Three rows of four acetal planets must turn the drive housing of a conveyor drum motor through one internal gear, at 22 rpm in oil at about 80 °C. Torque is 42 Nm, 105 at stall.

Measure from the tops of the housing's six ribs toward the motor.

- **Planets:** 20 teeth, module 1.5, 20° pressure angle, on a 60 mm circle. Teeth at 34.7–64.7, 76.1–88.1 and 99.5–107.5 mm, thickening by 0.5° a side toward the housing. They enter from the housing end and reach 93.2 mm across.
- **Ribs:** radial, 60° apart, 3.1 mm thick on top, 2° draft a side, 13.5 mm tall. They take the drive.
- **Housing bore:** 103 mm from 4.5 to 22 mm; a 104.6 mm groove from 0.35 to 4.5 mm retains the gear; at least 100.6 mm beyond.
- **Cross pin:** 8 mm, driven radially through the gear at 20 mm, against an anvil opposite, before the housing goes on.
- **Motor:** its still face is at 113.4 mm.

Make 20,000 a year.

One set of 60 teeth serves all three rows, since their planets share one circle and one tooth size. The gear is injection moulded in PA6-GF30, an unlike partner for acetal. Its tooth gaps widen by 0.5° toward the housing, so a single core pulls out that way and the thickening planets bear over their full faces. The outside tapers equally, which keeps 4.1 mm of rim behind the gaps.

Beyond the teeth, a plain sleeve opens from 94.6 mm, so the loaded planets can pass. Six notches, 10 mm deep and 0.25 mm wider than the ribs, take the drive. At stall each carries 105/(6 × 0.049) = 357 N on about 10 × 2.5 mm, or 14 MPa.

Four barbed fingers snap into the groove with 0.4 mm of end play. Each bends in 0.6 mm. Slits 37 mm long put the barb 23 mm from the finger's root, so the strain is 1.5 × 3.75 × 0.6/23² = 0.6%.

Two opposite openings, about 11 mm wide at the cross pin, admit the pin and its anvil.

The model, in build123d:

```python
"""Ring gear. One ring for all stages. Its sleeve sits in the drive housing, is notched over the ribs, and snaps into the groove with four fingers.

z runs from the gear's motor end toward the housing, whose ribs' tops are at z = 108.7.
A "station" is measured the same way, but from the drum's far end face; the gear begins at station 235.3."""

from math import acos, cos, degrees, pi, radians, sin, tan
from build123d import *

SHELL_L = 340
RIM_L = 11
END_WALL = 4.5
SKIRT_DRAFT = 1.5
HUB_L = 26
RIBS, RIB_ANGLE, RIB_T, RIB_TOP = 6, 30, 4, 18
CATCH_AT = 22.5
CAST_DRAFT, DRAFT = 2, 0.6
WIDTH = SHELL_L + 2 * RIM_L
NECK_L = 18
MODULE = 1.5
TEETH = 20
PLANET_ANGLE = 45
FACES = 8, 12, 30  # wider from stage to stage, as the torque grows
PRESSURE_ANGLE, BACKLASH, GEAR_DRAFT = 20, 0.25, 0.5
RUN = 0.25
END_PLAY = 0.4
COLLAR = 1
CARRIER_T = 10
ANCHOR_T = 6.5
RING_D, RING_BORE, LUG_D, NOTCH_L = 102.7, 94.6, 100.2, 10
PIN_WAY_L, PIN_WAY_W, SLIT_W, SHUT_OFF = 37, 14, 7, 3
BARBS_AT, BARB_ARC, BARB_D, BARB_L = (60, 120, 240, 300), 8, 104.2, 3.5
STAGES, RING_TEETH = len(FACES), 3 * TEETH
STAGE_L = [COLLAR + face + END_PLAY for face in FACES]
ANCHOR_AT = WIDTH - HUB_L - 2 - NECK_L - ANCHOR_T
STAGE_AT = [ANCHOR_AT - sum(STAGE_L[k:]) - (STAGES - 1 - k) * CARRIER_T for k in range(STAGES)]
RING_AT = STAGE_AT[0]
RING_L, BARB_AT = WIDTH - RIB_TOP + NOTCH_L - RING_AT, WIDTH - CATCH_AT + END_PLAY - RING_AT
UP = (Align.CENTER, Align.CENTER, Align.MIN)


def polar(r, angle):
    return r * cos(radians(angle)), r * sin(radians(angle))


def lean(depth, angle=DRAFT):
    return depth * tan(radians(angle))


def around(count, first=0):
    return [first + 360 * k / count for k in range(count)]


def half_section(*points):
    """The (radius, z) outline of a round piece."""
    with BuildSketch(Plane.XZ) as section:
        Polygon(*points, align=None)
    return section.sketch


def gear_outline(teeth, grown):
    """Involute teeth, the first on +x, grown all round by so much; for the ring gear these are its gaps."""
    ring = teeth == RING_TEETH
    addendum, dedendum, thinning = (1.15, 0.7, -BACKLASH / 2) if ring else (0.9, 1.2, BACKLASH / 2)
    pitch_r = MODULE * teeth / 2
    base_r = pitch_r * cos(radians(PRESSURE_ANGLE))
    tip_r, root_r = pitch_r + addendum * MODULE + grown, pitch_r - dedendum * MODULE + grown
    foot_r = root_r if ring else base_r

    def involute(r):
        return tan(acos(base_r / r)) - acos(base_r / r)

    half = (pi * MODULE / 2 - thinning) / (2 * pitch_r) + involute(pitch_r) + grown / base_r
    flank = [(r, degrees(half - involute(r))) for r in (foot_r, (foot_r + tip_r) / 2, tip_r)]
    step = 360 / teeth
    rising, falling = [polar(r, -t) for r, t in flank], [polar(r, t) for r, t in reversed(flank)]
    with BuildLine() as tooth:
        ThreePointArc(*rising)
        ThreePointArc(rising[-1], (tip_r, 0), falling[0])
        ThreePointArc(*falling)
        ThreePointArc(falling[-1], polar(root_r, step / 2), polar(foot_r, step - flank[0][1]))
    return Face(Wire([edge.rotate(Axis.Z, a) for a in around(teeth) for edge in tooth.edges()]))


def swell(station):
    """The ring gear's draft widens its gaps toward the output. The planets' teeth thicken with them and the suns' thin, so all flanks bear over the whole face."""
    return lean(station - STAGE_AT[-1], GEAR_DRAFT)


def gear_body(teeth, station, length, way=1):
    """Drafted teeth that begin at this station; way is -1 for a sun."""
    with BuildPart() as body:
        for z in 0, length:
            with BuildSketch(Plane.XY.offset(z)):
                add(gear_outline(teeth, way * swell(station + z)))
        loft(ruled=True)
    return body.part


def ring_blank():
    """The ring gear's outside: widest where it sits in the housing."""
    with BuildPart() as blank:
        revolve(half_section((0, 0), (RING_D / 2 - lean(BARB_AT, GEAR_DRAFT), 0), (RING_D / 2, BARB_AT),
                             (LUG_D / 2 + lean(NOTCH_L, SKIRT_DRAFT), BARB_AT + BARB_L), (LUG_D / 2, RING_L), (0, RING_L)), Axis.Z)
    return blank.part


def ring_cuts():
    """Notches for the ribs, ways for the cross pin and its anvil, and the slits that free the fingers."""
    notch = RIB_T - 2 * lean(RIB_TOP - NOTCH_L - END_WALL, CAST_DRAFT) + RUN
    slit = BARB_ARC / 2 + degrees(SLIT_W / RING_D)
    with BuildPart() as cuts:
        for angles, wide, deep, draft in ((around(RIBS, RIB_ANGLE), notch, NOTCH_L, CAST_DRAFT), (around(2), PIN_WAY_W, PIN_WAY_L, SHUT_OFF),
                                          ([a + side for a in BARBS_AT for side in (-slit, slit)], SLIT_W, PIN_WAY_L, SHUT_OFF)):
            with BuildSketch(Plane.XY.offset(RING_L)):
                with Locations(*[Rot(0, 0, a) * Pos(RING_D / 2, 0) for a in angles]):
                    Rectangle(15, wide)
            extrude(amount=-deep, taper=draft)
    return cuts.part


foot = ANCHOR_AT - RING_AT
barb = half_section((LUG_D / 2, BARB_AT), (BARB_D / 2, BARB_AT), (BARB_D / 2, BARB_AT + 0.8), (RING_D / 2 - 0.5, BARB_AT + BARB_L), (LUG_D / 2, BARB_AT + BARB_L))
with BuildPart() as ring:
    add(ring_blank())
    add(gear_body(RING_TEETH, RING_AT, foot), rotation=(0, 0, PLANET_ANGLE), mode=Mode.SUBTRACT)
    with Locations((0, 0, foot)):
        Cone(RING_BORE / 2, RING_BORE / 2 + lean(RING_L - foot), RING_L - foot, align=UP, mode=Mode.SUBTRACT)
    for angle in BARBS_AT:
        revolve(barb.rotate(Axis.Z, angle - BARB_ARC / 2), Axis.Z, BARB_ARC)
    add(ring_cuts(), mode=Mode.SUBTRACT)

result = ring.part
```
